Between the robot's base and its torso there is a gap through which one would see uprights and cables. We want it closed by a dark surround that carries no load.

Heights are from the deck's top; x is from the centreline and y rearward from the wheel axle. The torso's lower edge hangs at height 44. It is open below, 172 wide, from y 12.5 to 239.5, and comes down over your part. Two rails run alongside with inner faces at x ±91. Four uprights, 20 mm square, stand inside at x ±62, y 45 and 205. A shelf begins at height 62. The deck has M4 threads at x ±42, y 27.5 and 227.5.

The robot works indoors. Make 40 a year.

Nothing rests on this part, so it only has to hide, fit and stay put. It is a rectangular ring in PA12, printed and painted black, with a 3 mm wall.

Outside it measures 171 × 220 mm, which leaves 0.5 mm on each side inside the torso's opening and 5.5 mm to the rails. It is 50 mm high, so it stands 6 mm up into the torso and no light shows through the joint. The shelf is still 12 mm above it.

Four lugs inside the front and rear walls take the screws. They are 12 mm wide and 4 mm thick, with 4.5 mm holes, and clear the uprights by 4 mm. The outer corners are rounded to 6 mm and the inner ones to 3 mm, which keeps the wall even round the bends.

The model, in CadQuery:

```python
"""Waist collar. Here z is measured from the floor, so the deck's top, the brief's height 0, lies at z = 368."""

import cadquery as cq

WALL = 3  # all covers
CLEAR = {3: 3.4, 4: 4.5, 5: 5.5, 6: 6.6, 8: 9}  # clearance holes
DECK_TOP = 368

WAIST, WAIST_Y, WAIST_TOP, WAIST_LUG_T = (171, 220), 127.5, 418, 4
WAIST_SCREWS = (84, 200)

w, l = WAIST
height = WAIST_TOP - DECK_TOP
base = cq.Workplane("XY", origin=(0, WAIST_Y, DECK_TOP))

collar = base.rect(w, l).extrude(height).edges("|Z").fillet(6)
cavity = base.rect(w - 2 * WALL, l - 2 * WALL).extrude(height).edges("|Z").fillet(3)

# lugs
lugs = (
    base.rarray(*WAIST_SCREWS, 2, 2)
    .rect(12, 17)
    .extrude(WAIST_LUG_T)
    .edges("|Z")
    .fillet(3)
)
holes = base.rarray(*WAIST_SCREWS, 2, 2).circle(CLEAR[4] / 2).extrude(WAIST_LUG_T)

result = collar.cut(cavity).union(lugs).cut(holes)
```
